Two air tubes meet end to end beside a wearer's wrist: a soft rubber hose, 7 mm outside, and a firmer polyurethane tube, 6 mm outside, both with a 4 mm bore. Provide the piece that joins them. The rubber side stays joined for life, while the other may be renewed. A sleeve is shrunk over the joint afterwards, so nothing may stand out beyond the hose. The straight run available is 25 mm. Pressure lies between -80 and 130 kPa, a tug can reach 20 N, and about 10 cm³ of air must pass each second. Plan on 50,000 a year.

Both tubes have the same bore, so the joiner is alike at both ends and can't be fitted the wrong way round. Each end has two barbs of 5 mm, which stretch the 4 mm bore by a quarter; the tip is 3.9 mm, so it starts easily. A collar, 6 mm across and 1.2 mm thick, stops both tubes and stays below the hose's outside. The whole piece is 22 mm long.

ABS suits the rubber side, which is bonded for life. The polyurethane side relies on its barbs, and its hold at 20 N is to be tested.

The air bore is 2.2 mm, which leaves a 1.1 mm wall at the 4.4 mm shank. At 10 cm³/s the air moves at 10 / 3.8 = 2.6 m/s, a small loss over this length. The part is injection moulded in halves. Core pins meet at the middle, and the bore opens to 2.4 mm at the ends to release them.

The part in build123d (millimetres):

```python
"""Hose joiner."""

from build123d import *

TUBE_D = 6
BORE = 4
JOINER_L, JOINER_D, SHANK_D, JOINER_BORE, COLLAR, BARB_L = 22, 5, 4.4, 2.2, 1.2, 3.5  # two barbs at each end


def spun(points):
    """A third number rounds that corner."""
    with BuildPart() as part:
        with BuildSketch(Plane.XZ):
            Polygon(*(p[:2] for p in points), align=None)
            for r, z, radius in (p for p in points if p[2:]):
                fillet(vertices().sort_by_distance((r, z))[0], radius)
        revolve(axis=Axis.Z)
    return part.part


def flipped(points, length):
    return [(r, length - z, *radius) for r, z, *radius in points[::-1]]


def joiner_outline():
    end = -JOINER_L / 2
    barbs = [point for k in (1, 2) for point in ((JOINER_D / 2, end + k * BARB_L), (SHANK_D / 2, end + k * BARB_L + 0.1))]
    half = [(BORE / 2 - 0.05, end), *barbs, (SHANK_D / 2, -COLLAR / 2), (TUBE_D / 2, -COLLAR / 2)]
    return half + flipped(half, 0), [(JOINER_BORE / 2 + 0.1, end), (JOINER_BORE / 2, 0), (JOINER_BORE / 2 + 0.1, -end)]


out, inner = joiner_outline()

result = spun(out + inner[::-1])
```
